Design the front fork of a stunt scooter, up to and including the shaft that turns in the headset. Heights run along the steering axis, from the level of the wheel's axle. The axis leans back 7 degrees, and the wheel should centre itself slightly as it rolls.

- Wheel: 100 mm across; with its spacers it is 27.8 mm long on the axle.
- Axle: M8 bolt, 40 mm plain then 10 mm of thread, 14 mm head, 16 mm washer 1.6 mm thick.
- Lower bearing: bore 30.2 mm, with a 1.5 mm, 45 degree chamfer at its lower face, at 61.7 mm. The 46 mm cup round it ends at 62 mm. Above the bearing, from 68.5 to 80 mm, the cup's bore is only 29 mm, and the shaft must pass through it.
- Upper bearing: centred at 160 mm. From there to 239 mm, sleeves of 25.5 mm bore slide on the shaft.
- An M6 x 16 screw pulls the shaft up. Its tip reaches down to 227 mm. The shaft must end below 237 mm.

Worst load: 500 N fore and aft on the handlebar, at 691 mm. Wet, gritty use; 20,000 a year.

Bending is worst at the upper bearing: 500 N × 531 mm. A 25.4 mm shaft with a 16 mm bore has 196 MPa there, so I use 7075-T6, at about 500 MPa. Legs, crown and shaft are one forging, because a joint at the crown would sit in the load path. The dies part on the middle plane, with 4 degrees of draft.

- **Axle:** 4 mm ahead of the steering axis, which leaves 2.1 mm of trail.
- **Wheel gap:** milled 28 mm wide and up to 53 mm, 3 mm above the tyre.
- **Axle seats:** spot-faced to 39 mm apart, so the bolt's thread starts under the washer and not in the leg.
- **Bearing seat:** a turned 45 degree cone and a 30.05 mm pilot centre the lower bearing. The crown's top at 61 mm clears the cup by 1 mm.
- **Shaft:** bored from below to save mass. A 24 mm plug stays at the top, at 236 mm, and gives the screw 9 mm of thread.

The part in CadQuery (millimetres):

```python
"""Fork."""

import cadquery as cq
from math import radians, tan

AXLE_HOLE = 8.2
EDGE = 0.5  # broken edges and lead-ins
HEAD_L = 85
HEAD_AT = 70
CUP_D = 46
CARTRIDGE_BORE = 30.2
CARTRIDGE_H = 6.5
CARTRIDGE_CONE = 1.5
CARTRIDGE_LIFT = 1.8
PILOT_D = CARTRIDGE_BORE - 0.15
PILOT_L = 4.5
PROUD = 0.7
CONE_D = CARTRIDGE_BORE + 2 * (CARTRIDGE_CONE + PROUD)
CONE_H = (CONE_D - PILOT_D) / 2
STACK = CARTRIDGE_LIFT + CARTRIDGE_H + PROUD
DUST_CAP_H = 5
STEERER_D, STEERER_BORE, STEERER_PLUG = 25.4, 16, 24  # IHC steerer
DRILL_POINT = 0.3 * STEERER_BORE
SHIM_L = 70
SHIM_PROUD = 3
M6 = 6
CROWN_TOP = HEAD_AT - STACK
DUST_CAP_AT = HEAD_AT + HEAD_L + STACK
CLAMP_AT = DUST_CAP_AT + DUST_CAP_H
STEERER_TOP = CLAMP_AT + SHIM_L - SHIM_PROUD
OFFSET, FORK_W, FORK_DRAFT = 4, 44, 4  # the offset leaves 2 of trail, which centres the wheel
CROWN_RIM, CROWN_UNDERCUT = 2.5, 2
FORK_ROWS = [(0, -OFFSET, 11, 4), (34, -OFFSET / 2, 13.5, 7), (CROWN_TOP - CROWN_RIM, 0, 20.5, 20)]  # height, middle, half depth, corner radius
GAP_W, GAP_TOP, GAP_R = 28, 53, 10
FORK_GRIP, SPOT_D = 39, 17  # seats for the axle's head and nut


def fork_section(half, radius):
    """The fork's section, drafted both ways from the die's parting plane."""
    ridge = half + FORK_W / 2 * tan(radians(FORK_DRAFT))
    points = [(ridge, 0), (half, FORK_W / 2), (-half, FORK_W / 2), (-ridge, 0), (-half, -FORK_W / 2), (half, -FORK_W / 2), (ridge, 0)]
    return cq.Sketch().polygon(points).vertices(">Y or <Y").fillet(radius).reset()


def fork_legs():
    """Crown and legs as forged, before the wheel's gap is milled."""
    sections = [
        fork_section(half, radius).faces().val().outerWire().moved(cq.Location((middle, 0, height)))
        for height, middle, half, radius in FORK_ROWS
    ]
    legs = cq.Workplane(obj=cq.Solid.makeLoft(sections))
    half_section = (
        fork_section(*FORK_ROWS[0][2:])
        .push([(-FORK_W / 2, 0)])
        .rect(FORK_W, 2 * FORK_W, mode="s")
        .reset()
    )
    ends = (
        cq.Workplane("XY", origin=(-OFFSET, 0, 0))
        .placeSketch(half_section)
        .revolve(180, (0, 0, 0), (0, 1, 0))
    )
    return legs.union(ends)


STEERER = [(STEERER_D / 2 - EDGE, STEERER_TOP), (STEERER_D / 2, STEERER_TOP - EDGE), (STEERER_D / 2, CROWN_TOP + 3 * PILOT_L), (PILOT_D / 2, CROWN_TOP + PILOT_L),
           (PILOT_D / 2, CROWN_TOP + CONE_H), (CONE_D / 2, CROWN_TOP), (CUP_D / 2 - EDGE, CROWN_TOP), (CUP_D / 2, CROWN_TOP - EDGE), (CUP_D / 2, CROWN_TOP - CROWN_RIM)]

under = CROWN_TOP - CROWN_RIM - CROWN_UNDERCUT
steerer = (
    cq.Workplane("XZ")
    .polyline([(0, under), (CUP_D / 2 - 2 * CROWN_UNDERCUT, under), *STEERER[::-1], (0, STEERER_TOP)])
    .close()
    .revolve(360, (0, 0, 0), (0, 1, 0))
)
gap = cq.Workplane("XY").box(2 * CUP_D, GAP_W, 2 * GAP_TOP).edges("|X").fillet(GAP_R)
fork = fork_legs().union(steerer).cut(gap)

for side in (1, -1):
    seat = cq.Plane(origin=(-OFFSET, side * FORK_W / 2, 0), xDir=(1, 0, 0), normal=(0, side, 0))
    fork = fork.copyWorkplane(cq.Workplane(seat)).cboreHole(AXLE_HOLE, SPOT_D, (FORK_W - FORK_GRIP) / 2, FORK_W / 2)

# drilled from below, up to the plug that holds the thread
bore_top = STEERER_TOP - STEERER_PLUG
bore = (
    cq.Workplane("XZ")
    .polyline([(0, 0), (STEERER_BORE / 2, 0), (STEERER_BORE / 2, bore_top), (0, bore_top + DRILL_POINT)])
    .close()
    .revolve(360, (0, 0, 0), (0, 1, 0))
)
fork = fork.cut(bore)
fork = fork.copyWorkplane(cq.Workplane("XY", origin=(0, 0, STEERER_TOP))).hole(M6, STEERER_PLUG)

result = fork
```
